Two upright posts hold an operator panel behind a robot. Both are the same; with 150 machines that makes 300 a year.

Measure heights from the top of the steel foot plate on which the post stands. Two steel cross rails, 40 mm high, run between the posts with their middles at 1,205 and 1,706 mm. The panel's sheets end at 1,726 mm. One sheet lies on the operator's side and one on the robot's side. Each has a hole for an M4 screw on the post's centre line at 1,300 and at 1,696 mm.

People press buttons and lean on the panel: allow 250 N at 1,500 mm, square to the sheets and shared by both posts. The panel should not give by more than 3 mm. Indoors, within reach of hands.

Stiffness decides here, not strength. Each post takes 125 N at 1,500 mm. A 60 x 40 x 4 mm tube, with its 60 mm side along the push, bends by 125 x 1,500³ / (3EI) = about 2 mm, at a stress of 18 MPa. A 40 mm square tube with the same wall would give about 6 mm.

Plain S235 tube, sawn to 1,726 mm, ends level with the panel and welds readily to foot plate and rails. Its flat faces let both sheets lie directly against it.

The M4 threads are cut into the 4 mm wall, two on each side, at 1,300 and 1,696 mm. That gives more than five turns, enough for sheet screws, and needs no nuts inside a closed tube. The cut ends are deburred and the edges broken, since hands reach them.

The part in CadQuery (millimetres):

```python
"""Panel post."""

import cadquery as cq


def grid(xs, ys):
    return [(x, y) for x in xs for y in ys]


def both(value):
    return -value, value


EDGE_BREAK = 0.25  # on the cut edges that a hand meets, where the piece is too large for the tumbler
BEAM_H = 120
DECK_T = 20
DECK = BEAM_H + DECK_T
POST_X = 498
POST_W = 40
POST_D = 60
POST_WALL = 4
PANEL_TOP = 1876
POST_FOOT_T = 10
PANEL_SCREWS = grid(both(POST_X), (1450, 1846)) + [(0, PANEL_TOP - POST_W / 2)]


def box_tube(w, h, wall, length):
    outside = cq.Workplane("XY").rect(w, h).extrude(length).edges("|Z").fillet(2 * wall)
    inside = cq.Workplane("XY").rect(w - 2 * wall, h - 2 * wall).extrude(length).edges("|Z").fillet(wall)
    return outside.cut(inside)


low = DECK + POST_FOOT_T
post = box_tube(POST_W, POST_D, POST_WALL, PANEL_TOP - low).faces("<Z or >Z").edges().chamfer(EDGE_BREAK)
holes = (
    cq.Workplane("XZ")
    .pushPoints([(0, z - low) for _, z in PANEL_SCREWS[:2]])
    .circle(4 / 2)
    .extrude(POST_D, both=True)
)

result = post.cut(holes)
```
